- Closes off live busbars and fuses under a cargo drone's lower deck, against rain, dust and fingers.
- Datum: the deck's flat aluminium underside, 2.5 mm thick, and the craft's centre.
- Live parts reach 30.5 mm below the deck, within x = ±86 and y = ±399 mm.
- Screw heads of 9.5 mm stand under the deck at y = 0 and ±340: those at x = ±117 may be inside, those at ±195 stay outside.
- Further heads, 18 mm across, at (0, ±475) and (185, ±212.5) stay outside.
- A cargo eye's stud ends 56 mm below the deck at the centre.
- A 3 mm foam gasket goes between, to be squeezed evenly to about 2 mm.
- Sunlight, frost, stones thrown up in landing.
- Removable for fuse changes; 60 a year.

Sixty large, shallow covers a year suit thermoforming, with one simple mould. ASA insulates and stands sunlight. The formed wall is 2.1 mm.

The dome is 50 mm deep over its flange. It leaves about 19 mm under the live parts and 4 mm over the cargo eye's stud. Sides that lean 12° release from the mould, and radii of 16 mm at the bottom edge and 4 mm at the flange keep the sheet from thinning sharply.

The flange is 348 × 892 mm with cut corners, and runs between the two rows of screw heads. It passes the 18 mm heads at x = 185 by 2 mm. Twenty-two shoulder screws, at most 110 mm apart, hold it. Their 4 mm shoulders meet the deck, so the gap is 4 − 2.1 = 1.9 mm however hard they are tightened, and the gasket is squeezed by 37% at every screw. Plain holes of 4.8 mm would leave 0.4 mm round each shoulder for tolerance, but that is too little for frost. From 20 to −10 °C ASA shrinks by about 0.07 mm per metre and kelvin more than the aluminium deck, which makes 0.434 × 0.07 × 30 = 0.9 mm at the end screws: 0.5 mm more than such holes allow, so the sheet could crack there. All 22 holes are therefore slots of 4.8 × 7 mm that point to the cover's centre; they leave 1.5 mm each way, which takes the 0.9 mm and keeps 0.6 mm for tolerance.

CAD program (FreeCAD, mm):

```python
"""Belly cover, upside down: z = 0 is the flange's gasket face, 1.9 mm below the deck, and z points down from the craft."""

import math
import FreeCAD as App
import Part
from FreeCAD import Vector


def cos(angle):
    return math.cos(math.radians(angle))


def tan(angle):
    return math.tan(math.radians(angle))


def fourfold(*points):
    """Each point in all four quarters of the plan; one on a centre line comes twice."""
    return list(dict.fromkeys((sx * x, sy * y) for sx, sy in QUARTERS for x, y in points))


def ring_of(quarter):
    """The anticlockwise outline of which this is the front right quarter."""
    half = [*quarter, *[(-x, y) for x, y in quarter[::-1]]]
    return [*half, *[(-x, -y) for x, y in half]]


QUARTERS = [(1, 1), (1, -1), (-1, -1), (-1, 1)]
BELLY_PLAN, BELLY_RIM, BELLY_R = [(146, 356), (86, 416)], [(174, 372), (100, 446)], 30
BELLY_H = 50
BELLY_WALL = 2.1
BELLY_DRAFT = 12
BELLY_EDGE_R = 16
BELLY_ROOT_R = 4
BELLY_SCREWS = [*[(162, y) for y in (55, 165, 265, 358)], (93, 431), (0, 434)]
BELLY_SLOT = (7, 4.8)  # points to the centre, since in frost the sheet shrinks more than the deck


def outline(points, radius, z, offset=0):
    """An anticlockwise polygon at height z, with round corners, then offset outwards."""
    corners = [Vector(x, y, z) for x, y in points]
    arcs = []
    for i, corner in enumerate(corners):
        before = (corner - corners[i - 1]).normalize()
        after = (corners[(i + 1) % len(corners)] - corner).normalize()
        n1 = Vector(before.y, -before.x, 0)
        n2 = Vector(after.y, -after.x, 0)
        centre = corner - (n1 + n2) * (radius / (1 + n1.dot(n2)))
        middle = (n1 + n2).normalize()
        arcs.append([centre + n * (radius + offset) for n in (n1, middle, n2)])
    edges = []
    for i, arc in enumerate(arcs):
        edges.append(Part.Arc(*arc).toShape())
        edges.append(Part.LineSegment(arc[2], arcs[(i + 1) % len(arcs)][0]).toShape())
    return Part.Wire(edges)


def belly_body(inset):
    """The belly cover's dome on a slab with the rim's outline, upside down; the slab's top is the flange's face."""
    face = BELLY_WALL - inset
    top = BELLY_H - inset
    base_offset = inset * (tan(BELLY_DRAFT) - 1 / cos(BELLY_DRAFT))
    top_offset = base_offset - (top - face) * tan(BELLY_DRAFT)
    plan = ring_of(BELLY_PLAN)
    dome = Part.makeLoft([
        outline(plan, BELLY_R, face, base_offset),
        outline(plan, BELLY_R, top, top_offset),
    ], True, True)
    dome = dome.makeFillet(BELLY_EDGE_R - inset, [e for e in dome.Edges if e.CenterOfMass.z > top - 0.001])

    rim = Part.Face(outline(ring_of(BELLY_RIM), BELLY_R, -inset))
    body = dome.fuse(rim.extrude(Vector(0, 0, BELLY_WALL))).removeSplitter()

    # the flange's face is the only one with an inner wire
    flange = [f for f in body.Faces if len(f.Wires) == 2][0]
    root = [w for w in flange.Wires if not w.isSame(flange.OuterWire)][0]
    return body.makeFillet(BELLY_ROOT_R + inset, root.Edges)


def screw_slot(length, width):
    """A slot along x through the flange."""
    r = width / 2
    c = length / 2 - r
    wire = Part.Wire([
        Part.LineSegment(Vector(-c, -r, 0), Vector(c, -r, 0)).toShape(),
        Part.Arc(Vector(c, -r, 0), Vector(c + r, 0, 0), Vector(c, r, 0)).toShape(),
        Part.LineSegment(Vector(c, r, 0), Vector(-c, r, 0)).toShape(),
        Part.Arc(Vector(-c, r, 0), Vector(-c - r, 0, 0), Vector(-c, -r, 0)).toShape(),
    ])
    return Part.Face(wire).extrude(Vector(0, 0, BELLY_WALL))


cover = belly_body(0).cut(belly_body(BELLY_WALL))
slot = screw_slot(*BELLY_SLOT)
slots = []
for x, y in fourfold(*BELLY_SCREWS):
    turn = App.Rotation(Vector(0, 0, 1), math.degrees(math.atan2(y, x)))
    slots.append(slot.transformed(App.Placement(Vector(x, y, 0), turn).toMatrix()))
cover = cover.cut(slots)

result = cover
Part.show(result)
```
